- Swinging shoulder frame of a six-axis robot arm. Datum: swing axis and top face of the base reducer.
- Reducer below: 211.9 mm spigot, 5 mm above its fixed 284 mm case; fifteen M8 screws from below on a 195 mm circle.
- Swing motor: upright, 112 mm out at 145° from forward, seat 72 mm up. Its pinion drives a 174 mm wheel at levels 12 to 28, whose upper bearing (90 mm outside) sits at 35 to 45.
- A fixed 60 mm cable tube ends at level 63; grease must stay below.
- Shoulder axis: level, 75 mm forward, 209 up. Reducer face 88 mm right of centre: 80 mm spigot, twelve M12 on 136. Motor from the left, seat 58 mm right.
- Both motors: 130 mm square, 110 pilot, four M8 on 145.
- Shoulder torque peaks at 3,530 N m. Crash stops give up to 65 kN: a 40 mm pin 164 mm behind the swing axis, and the arm's bumper on a 152 mm radius.
- It also carries three M10 lifting eyes, three cable posts on two M4 screws each, and the gear room's M10 x 1 grease inlet.
- 3,000 a year.

Two drives at right angles, a gear room and crash stops call for one stiff piece. I choose ductile iron, which takes a stop's blow better than grey iron, poured in sand with a core under the hood.

The shoulder motor and reducer share one wall, 30 mm thick from seat to seat. Counterbores leave 17 mm under the M12 heads. At 60 kN each and friction of 0.12 the joint grips 12 × 60 × 0.12 × 68 = 5,900 N m, above the 3,530 N m peak.

The hood is open to the left, so the motor slides in along its axis, and it narrows most above the shoulder axis, where little load is left. Below it, 35 mm of iron covers the 180 mm gear room. One stepped bore holds reducer, wheel bearing and tube seal in line.

The stop pin gets a socket 60 mm deep, and two cast lugs meet the arm's bumper. Seats are milled from four sides. The hood's roof hangs over the tube seal's 80 mm seat, so that one is back-bored from below, through the 66 mm hole under it.

The part in CadQuery (millimetres):

```python
"""Turret. z = 0 is the underside of the robot's base, 216 mm below the base reducer's top face; x points forward and y left. J1 is the swing axis, J2 the shoulder axis."""

import math
import cadquery as cq


def polar(radius, angle, centre=(0, 0)):
    return centre[0] + radius * math.cos(math.radians(angle)), centre[1] + radius * math.sin(math.radians(angle))


def bolt_circle(diameter, count, start=0):
    return [polar(diameter / 2, start + 360 * k / count) for k in range(count)]


def box(x0, x1, y0, y1, radius=0):
    return [(x0, y0, radius), (x1, y0, radius), (x1, y1, radius), (x0, y1, radius)]


SHOULDER_X, SHOULDER_Z = 75, 425
DRAFT = 2
LEAD_IN = 0.5
PLUG, PLUG_PITCH, PLUG_DEPTH = 10, 1, 11  # the gear room's grease inlet, M10 x 1
PITCH = {4: 0.7, 5: 0.8, 8: 1.25, 10: 1.5}
MOTOR_SIDE, MOTOR_FLANGE, MOTOR_PILOT, MOTOR_CIRCLE = 130, 12, 110, 145
MOTOR_SCREW, MOTOR_SCREW_LENGTH = 8, 25
STOP_LEVER = 23  # from the stem's root to the nearest edge of what it meets
STOP_SOCKET = (40, 60)
PIN_SCREW, PIN_THREAD = 8, 15
STOP_R = 164
GROMMET_WIDTH = 8  # keeps the cables off the tube's mouth and leaves them free to twist
J1_CARRIER_POINTS = bolt_circle(195, 18, 5)[:6] + bolt_circle(195, 18, 5)[9:]
J1_MODULE, J1_WHEEL_TEETH, J1_INPUT_TEETH = 2, 85, 27
TURRET_Z, TURRET_PARTING, TABLE_Z, SEAT_Z, TURRET_R = 213, 274, 285, 288, 148
J1_MOTOR_ANGLE = 145
J1_MOTOR_XY = polar(J1_MODULE * (J1_INPUT_TEETH + J1_WHEEL_TEETH) / 2, J1_MOTOR_ANGLE)
TURRET_RIM = [(-150, -118, 14), (-56, -153, 24), (200, -153, 8), (226, -116, 20), (226, 124, 45), (60, 156, 50), (-60, 165, 20), (-150, 160, 20), (-196, 55, 25), (-186, -22, 20), (-150, -52, 20)]
UPRIGHT = [(280, -62, 218, 116), (325, -59, 216.5, 110), (370, -56, 214.5, 102), (450, -48, 208, 80), (505, -40, 195, 58), (540, -32, 166, 40), (558, -26, 120, 30)]  # z, rear x, front x, left y
UPRIGHT_OUT, UPRIGHT_IN, J2_MOTOR_S = 85, 56, 58
HOOD_ROOM = [(-80, TABLE_Z + 0.5, 0), (204, TABLE_Z + 0.5, 6), (194, 480, 90), (144, 544, 50), (-80, 544, 0)]
TURRET_BORE = [TURRET_Z, (212, 216), (180, 250), (90, 261), (82, 264), (66, 270), (80, SEAT_Z - GROMMET_WIDTH), (84, SEAT_Z)]
PINION_POCKET = [-1, (MOTOR_PILOT, 7), (64, 65)]
EYES, EYE_SHANK = [(-134, -42, 0), (172, 105, 0), (208, -101, -90)], 17  # x, y and turn; for a three-legged sling, round the centre of mass
GUSSETS = [(146, -45, 0, 66), (146, 45, 0, 66), (*polar(152, 131), 131, 50)]  # under the table: x, y, way and length
J2_LUG = [(30, -143, 0), (119, -143, 0), (76, -105.8, 3), (62, -112, 3)]  # about the J2 axis, and mirrored behind it
ARM_FACE = 155
LUG_S = ARM_FACE - STOP_LEVER
J2_FACE, J2_SPIGOT = 88, 80
J2_CARRIER_POINTS, J2_CARRIER_SEAT = bolt_circle(136, 12), 71
SHEET_T = 3
POST_FOOT, POST_WIDE, POST_HOLES = 36, 30, [(16, 0), (28, 0)]
POST_PAD = box(-2, POST_FOOT + 2, -POST_WIDE / 2 - 2, POST_WIDE / 2 + 2, 5)
# on the turret, for the post whose clip holds the loop of the arm's cables under the shoulder
PAD_REAR, PAD_FRONT, PAD_LOW, PAD_HIGH, PAD_LEVEL = 37, 91, 232, 283, 154
PAD_POST, PAD_TURN = (79, 251), 150
STOCK = 3

UP = (0, 0, 1)
DOWN = (0, 0, -1)
RIGHT = (0, -1, 0)
XY, SIDE, FRONT, O = cq.Plane.named("XY"), cq.Plane.named("XZ"), cq.Plane.named("YZ"), (0, 0)


def facing(origin, way, across=(1, 0, 0)):
    """A work plane at origin that looks along way."""
    return cq.Plane(origin, across, way)


def spot(plane, point, level=0, way=1):
    """The plane moved to a point and a level on it; way -1 turns it over."""
    return cq.Plane(plane.toWorldCoords((*point, level)), plane.xDir, plane.zDir * way)


def outline(plane, corners, inset=0.0):
    """A closed wire through corners (x, y, radius), moved inward by inset."""
    points, bends = [cq.Vector(x, y) for x, y, _ in corners], []
    for k, (point, corner) in enumerate(zip(points, corners)):
        a, b = (point - points[k - 1]).normalized(), (points[(k + 1) % len(points)] - point).normalized()
        turn = math.atan2(a.cross(b).z, a.dot(b))
        inward = cq.Vector(-a.y - b.y, a.x + b.x).normalized()
        tip = point + inward * (inset / math.cos(turn / 2))
        radius = max(corner[2] - inset * math.copysign(1, turn), 0.5) if corner[2] else 0
        run = radius * math.tan(abs(turn) / 2)
        middle = tip + inward * math.copysign(radius / math.cos(turn / 2) - radius, turn)
        bends.append((radius, *((p.x, p.y) for p in (tip - a * run, middle, tip + b * run))))
    wire = cq.Workplane(plane).moveTo(*bends[-1][3])
    for radius, start, middle, end in bends:
        wire = wire.lineTo(*start)
        if radius:
            wire = wire.threePointArc(middle, end)
    return wire.close()


def lofted(plane, *levels, ruled=True):
    """A solid through levels (height over plane, corners, inset)."""
    wires = [outline(spot(plane, O, level[0]), *level[1:]).val() for level in levels]
    return cq.Workplane(obj=cq.Solid.makeLoft(wires, ruled))


def prism(plane, corners, z0, z1):
    return outline(spot(plane, O, z0), corners).extrude(z1 - z0)


def drafted(plane, corners, z0, z1, widest):
    """A prism that narrows by the draft to both sides of its widest level."""
    levels = sorted({z0, min(max(widest, z0), z1), z1})
    return lofted(plane, *[(z, corners, abs(z - widest) * math.tan(math.radians(DRAFT))) for z in levels])


def revolved(plane, corners):
    """A solid of revolution about the plane's normal, from corners (radius, height, fillet)."""
    section = cq.Plane(plane.origin, plane.xDir, plane.yDir * -1)
    return outline(section, [(*c, 0)[:3] for c in corners]).revolve(360, (0, 0, 0), (0, 1, 0))


def boss(plane, diameter, z0, z1):
    """A round boss with draft."""
    return revolved(plane, [(0, z0), (diameter / 2 + (z1 - z0) * math.tan(math.radians(DRAFT)), z0), (diameter / 2, z1), (0, z1)])


def crowned_boss(plane, diameter, z0, z1, edge=2.0):
    """A round boss with draft and a rounded crown."""
    return revolved(plane, [(0, z0), (diameter / 2 + (z1 - z0) * math.tan(math.radians(DRAFT)), z0), (diameter / 2, z1, edge), (0, z1)])


def rod(plane, diameter, z0, z1, points=(O,)):
    return cq.Workplane(spot(plane, O, z0)).pushPoints(list(points)).circle(diameter / 2).extrude(z1 - z0)


def contour(steps, lead):
    """Points (radius, level) along the steps of a bore, with a lead-in on every corner that stands out."""
    start, points = steps[0], []
    radii = [math.inf, *(d / 2 for d, _ in steps[1:]), math.inf]
    for before, r, after, (_, end) in zip(radii, radii[1:], radii[2:], steps[1:]):
        first, last = (other - r > 1.5 * lead and end - start > 2.5 * lead > 0 for other in (before, after))
        points += [(r + lead, start), (r, start + lead)] if first else [(r, start)]
        points += [(r, end - lead), (r + lead, end)] if last else [(r, end)]
        start = end
    return points


def bore(plane, steps, lead=0, blind=False):
    """The room of a stepped bore; a blind one starts at its floor."""
    points = contour(steps, lead)
    return revolved(plane, [(0, steps[0]), *([(steps[1][0] / 2, steps[0]), *points[2:]] if blind else points), (0, steps[-1][1])])


def tap(plane, points, size, depth, level=0, way=1):
    """Tapped holes below the plane, with the drill's run-out and point."""
    drill, run_out = size - PITCH[size], 2 * PITCH[size]
    point = depth + run_out + drill / 2 * math.tan(math.radians(20))
    profile = [(0, -point), (drill / 2, -depth - run_out), (drill / 2, -depth), (size / 2, -depth), (size / 2, 0), (0, 0)]
    return cq.Workplane(plane).newObject([revolved(spot(plane, p, level, way), profile).val() for p in points])


def thread_depth(size, length, grip):
    """The depth of thread for a screw of some length that holds a part as thick as grip."""
    return length - grip + 1.5 * PITCH[size]


J2_AXIS = spot(SIDE, (SHOULDER_X, SHOULDER_Z))
J1_SEAT = facing((*J1_MOTOR_XY, SEAT_Z), DOWN, (*polar(1, J1_MOTOR_ANGLE - 90), 0))
J2_SEAT = facing((SHOULDER_X, -J2_MOTOR_S, SHOULDER_Z), RIGHT, DOWN)
HOOD_SEAT = facing((SHOULDER_X, -66, UPRIGHT[-1][0]), UP)
EYE_SEATS = [facing((x, y, SEAT_Z), UP, (*polar(1, turn), 0)) for x, y, turn in EYES]
TURRET_POSTS = [facing((x, y, SEAT_Z), UP, (*polar(1, turn), 0)) for x, y, turn in ((-128, -102, -12), (14, 116, 0))]
SHOULDER_POST = facing(spot(SIDE, PAD_POST, PAD_LEVEL).origin, RIGHT, SIDE.toWorldCoords(polar(1, PAD_TURN)))
J1_PIN = facing((-STOP_R, 0, TURRET_Z), DOWN)
PLUG_XY = (18, 80)
TURRET_PLUG = facing((*PLUG_XY, SEAT_Z), UP)


def level(z, rear, front, left):
    right = (z - TABLE_Z) * math.tan(math.radians(1.2)) - UPRIGHT_OUT
    return z, [(rear, right, 8), (front - 26, right, 8), (front, right + 34, 24), (front - 6, left, 30), (rear, left, 8)]


under, over = facing((0, 0, TURRET_PARTING), DOWN), spot(XY, O, TURRET_PARTING)
drop = TURRET_PARTING - TURRET_Z + STOCK

turret = revolved(over, [(0, -drop), (TURRET_R, -drop), (TURRET_R + 2.5, 0), (TURRET_R + 2, TABLE_Z - TURRET_PARTING - 1, 4), (0, TABLE_Z - TURRET_PARTING - 1)])
turret = turret.cut(revolved(under, [(116, 8, 5), (TURRET_R - 10, 8, 5), (TURRET_R - 7, drop), (112, drop)]))
turret = turret.union(boss(spot(under, (J1_MOTOR_XY[0], -J1_MOTOR_XY[1])), 100, 0, drop))
turret = turret.union(revolved(spot(over, (-STOP_R, 0)), [(0, -drop), (32, -drop), (34, 0), (33.6, 9, 3), (0, 9)]))
for seat in EYE_SEATS:
    turret = turret.union(crowned_boss(spot(seat, O, TURRET_PARTING - SEAT_Z, -1), 28, 0, 24))
for x, y, angle, length in GUSSETS:
    turret = turret.union(lofted(facing((x, y, 0), UP, (*polar(1, angle), 0)), (TURRET_Z + 12, box(-8, -2, -5, 5, 2)), (TURRET_PARTING - 4, box(-10, length, -7, 7, 2))))
table = drafted(XY, TURRET_RIM, TURRET_PARTING - 6, TABLE_Z, TURRET_PARTING).faces("<Z or >Z").edges().fillet(3)
turret = turret.union(table)
turret = turret.union(lofted(XY, *[level(*row) for row in UPRIGHT], ruled=False))
turret = turret.cut(boss(spot(XY, J1_MOTOR_XY, 570, -1), 196, 0, 50))  # the J1 motor lifts out past the roof
for lug in (J2_LUG, [(-x, z, r) for x, z, r in J2_LUG[::-1]]):
    draft_room = drafted(XY, box(-70, 220, -LUG_S, -60), TABLE_Z - 4, TABLE_Z + 50, TABLE_Z - 4)
    turret = turret.union(prism(J2_AXIS, lug, 70, LUG_S + 2).intersect(draft_room))
turret = turret.union(drafted(XY, [(70, -150, 6), (194, -150, 6), (194, -92, 6), (112, -92, 0), (70, -127, 0)], TURRET_PARTING - 26, TURRET_PARTING, TURRET_PARTING))  # under the front lug
in_skirt = [(x, -math.sqrt((TURRET_R - 5) ** 2 - x ** 2), 0) for x in (PAD_FRONT, PAD_REAR)]
turret = turret.union(drafted(XY, [(x, -PAD_LEVEL - STOCK, 4) for x in (PAD_REAR, PAD_FRONT)] + in_skirt, PAD_LOW, PAD_HIGH, TURRET_PARTING))
right = J2_FACE + STOCK  # the reducer's pad runs down to the table, to draw
reducer_pad = [(SHOULDER_X - 104, TABLE_Z - 4, 0), (SHOULDER_X + 104, TABLE_Z - 4, 0), (SHOULDER_X + 97, SHOULDER_Z + 100, 96), (SHOULDER_X - 97, SHOULDER_Z + 100, 96)]
turret = turret.union(
    prism(SIDE, reducer_pad, 70, right + 6).intersect(
        prism(FRONT, [(-right - 5.5, TABLE_Z - 6, 0), (-60, TABLE_Z - 6, 0), (-60, SHOULDER_Z + 105, 0), (-right, SHOULDER_Z + 105, 0)], -100, 300)
    )
)

# Seats on the table for the J1 motor, the tube's seal, a plug and the tie posts, and those of the eye bolts
top, half = SEAT_Z + STOCK, MOTOR_SIDE / 2 + 1
pads = drafted(facing((*J1_MOTOR_XY, 0), UP, J1_SEAT.xDir), box(-half, half, -half, half, 8), TABLE_Z - 4, top, TABLE_Z - 4)
for p, d in ((O, 100), (PLUG_XY, 22)):
    pads = pads.union(boss(spot(XY, p), d, TABLE_Z - 4, top))
for seat in EYE_SEATS:
    pads = pads.union(boss(seat, 26, -7, STOCK))
for seat in TURRET_POSTS:
    pads = pads.union(drafted(seat, POST_PAD, -6, STOCK, -6))

room = prism(SIDE, HOOD_ROOM, -190, UPRIGHT_IN).cut(pads)

turret = turret.union(pads).cut(room)
turret = turret.cut(rod(XY, 500, TURRET_Z - 5, TURRET_Z))
turret = turret.cut(pads.intersect(rod(XY, 600, SEAT_Z, SEAT_Z + 10)))
turret = turret.cut(bore(XY, TURRET_BORE, LEAD_IN)).cut(bore(J1_SEAT, PINION_POCKET))
turret = turret.cut(rod(J2_AXIS, 212, J2_FACE, J2_FACE + 20)).cut(rod(J2_AXIS, 184, UPRIGHT_IN - 2, J2_MOTOR_S))
turret = turret.cut(bore(J2_AXIS, [J2_MOTOR_S, (MOTOR_PILOT, J2_MOTOR_S + 6), (J2_SPIGOT, J2_FACE)], LEAD_IN))
turret = turret.cut(tap(XY, J1_CARRIER_POINTS, 8, thread_depth(8, 90, 74), 216, -1))
turret = turret.cut(rod(J2_AXIS, 20, J2_CARRIER_SEAT - 16, J2_CARRIER_SEAT, J2_CARRIER_POINTS))
turret = turret.cut(rod(J2_AXIS, 13.5, J2_CARRIER_SEAT, J2_FACE, J2_CARRIER_POINTS))
for seat in (J1_SEAT, J2_SEAT):
    turret = turret.cut(tap(seat, bolt_circle(MOTOR_CIRCLE, 4, 45), MOTOR_SCREW, thread_depth(MOTOR_SCREW, MOTOR_SCREW_LENGTH, MOTOR_FLANGE), 0, -1))
diameter, depth = STOP_SOCKET
turret = turret.cut(bore(J1_PIN, [-depth, (diameter, 0)], LEAD_IN, blind=True))
turret = turret.cut(tap(J1_PIN, [O], PIN_SCREW, PIN_THREAD, -depth))
turret = turret.cut(rod(SHOULDER_POST, 120, 0, 2 * STOCK))
turret = turret.cut(tap(HOOD_SEAT, [O], 5, thread_depth(5, 6, 0)))
for seat in (*TURRET_POSTS, SHOULDER_POST):
    turret = turret.cut(tap(seat, POST_HOLES, 4, thread_depth(4, 10, SHEET_T)))
for seat in EYE_SEATS:
    turret = turret.cut(tap(seat, [O], 10, EYE_SHANK + 3))
turret = turret.cut(bore(TURRET_PLUG, [-40, (PLUG - PLUG_PITCH, -PLUG_DEPTH), (PLUG, 1)]))

result = turret
```
